In a rotary valve, springs push a soft plastic stator forward with 630 N, and this part must hold it back evenly. It bears on the stator's flange, 52 mm across, round a boss of 39.2 mm that rises 4 mm, and is held by three M3 screws at 120° on a 22.5 mm radius, each over a steel sleeve of 4 mm outside and 3.2 bore that ends level with the flange. Tube nuts with 6.35 mm shanks lean out of the boss at 14°, their axes 18.9 mm from the centre at the boss's top; they stand every 30°, the nearest 15° to each side of a screw, except that one stands straight. Acid may seep here; there are four valves in each machine and 160 a year.

Three screws alone would dent soft plastic, so a stiff ring spreads their force round the flange. It is cut from 4 mm aluminium plate, drilled in a jig and powder coated against acid. The three screw holes are plugged during coating: a coat of 0.08 mm would narrow them from 3.2 to 3.04, and the M3 screws would bind. Screw heads and sleeves cover the bare holes.

The outside matches the flange at 52 mm, and the bore of 39.6 clears the boss by 0.2 all round, or 0.12 once coated. The leaning nuts would hit a plain bore, so it has scallops of 7.2 mm centred where the nuts' axes leave the boss. Eleven would do, since one nut stands straight. With twelve, the ring fits in any of its three positions.

Thickness is set by bending between the screws. Each third is a beam of 47 mm with 210 N on it: 210 × 47 / 12 = 820 N mm. Beside a 3.2 mm screw hole 3 mm of width remains, so the stress is about 103 MPa, against a yield of 193. At the scallops the rim is 3.5 mm wide, but the moment there is less than half.

The part in CadQuery (millimetres):

```python
"""Stator ring. Spreads the springs' force over the stator's flange; its bore is scalloped round the leaning nuts."""

from math import radians, tan
import cadquery as cq

VALVE_D = 52
STATOR_L = 15.5
VALVE_SCREW_R = 22.5
PORT_R = 15
PORTS = 12
FIRST_PORT = 45
PORT_LEAN = 14  # outward; the nuts' axes start at radius PORT_R, STATOR_L below the boss's top
RING_SCALLOP_D = 7.2
STATOR_BOSS = 39.2
STATOR_RING_T = 4
SLEEVE_BORE = 3.2

result = (
    cq.Workplane("XY")
    .circle(VALVE_D / 2)
    .circle((STATOR_BOSS + 0.4) / 2)
    .extrude(STATOR_RING_T)
    .polarArray(PORT_R + STATOR_L * tan(radians(PORT_LEAN)), FIRST_PORT, 360, PORTS)
    .circle(RING_SCALLOP_D / 2)
    .cutBlind(STATOR_RING_T)
    .polarArray(VALVE_SCREW_R, 90, 360, 3)
    .circle(SLEEVE_BORE / 2)
    .cutBlind(STATOR_RING_T)
)
```
